One million a year, ten to a crate: the plain vertical bars of a wire crate's closed end wall. They keep the dog in and stiffen the wall.

Each bar crosses eight horizontal 3.8 mm wires, all with their axes in one plane. Measured from the floor these are at 63, 125, 184, 260, 336, 412, 475 and 545.6 mm. The bars stand on the outer face of that plane, about 38 mm apart.

A dog leans on the wall with 100 N. Usually about three bars share it; at worst a paw puts it all on one, midway between horizontals. Steel is the largest cost in the crate, so keep each bar under 35 g. The finished wall is dipped and painted, and later washed often.

At this number the bar should be nothing but a cut length, so I make it a straight piece of S355 wire, resistance welded at all eight crossings. It is 486.6 mm long, 2 mm past the first and last axes, with chamfered ends.

The diameter is a compromise. The longest bay is 76 mm. With three bars sharing 100 N, a 3.0 mm wire sees at most 33.3 × 76 / 4 / 2.65 = 239 MPa from bending between two horizontals, well under 355. If one bar takes it all, the stress lies between 358 MPa with fixed ends and 717 with free ones, over 355 either way, so it takes a set.

A 3.8 mm wire would stay at 353 MPa, just under the limit, even with free ends, but it weighs 43 g against 27 and breaks the 35 g limit. I keep 3.0 mm and accept that a hard push on a single bar can leave a bow.

The model, in CadQuery:

```python
"""Rear upright. It lies along Y, with y = 0 at the axis of the lowest crossing, 63 mm above the floor."""

import cadquery as cq

HEAVY = 3.8
LIGHT = 3.0
OVER, BURR = 2, 0.5  # a wire runs on past its last crossing, and its cut ends are chamfered
TOP_Z = 556.9
TOP_GIVE = 7.5  # gap between the crate's top and this wall: the top is pressed down into it to unhook the wall, and rests on the wall under more load
WALL_TOP = TOP_Z - HEAVY - TOP_GIVE
WALL_FOOT = 63

length = WALL_TOP - WALL_FOOT
d = LIGHT

result = (
    cq.Workplane("XZ", origin=(0, -OVER, 0))
    .circle(d / 2)
    .extrude(-(length + 2 * OVER))
    .faces("|Y")
    .edges()
    .chamfer(BURR)
)
```
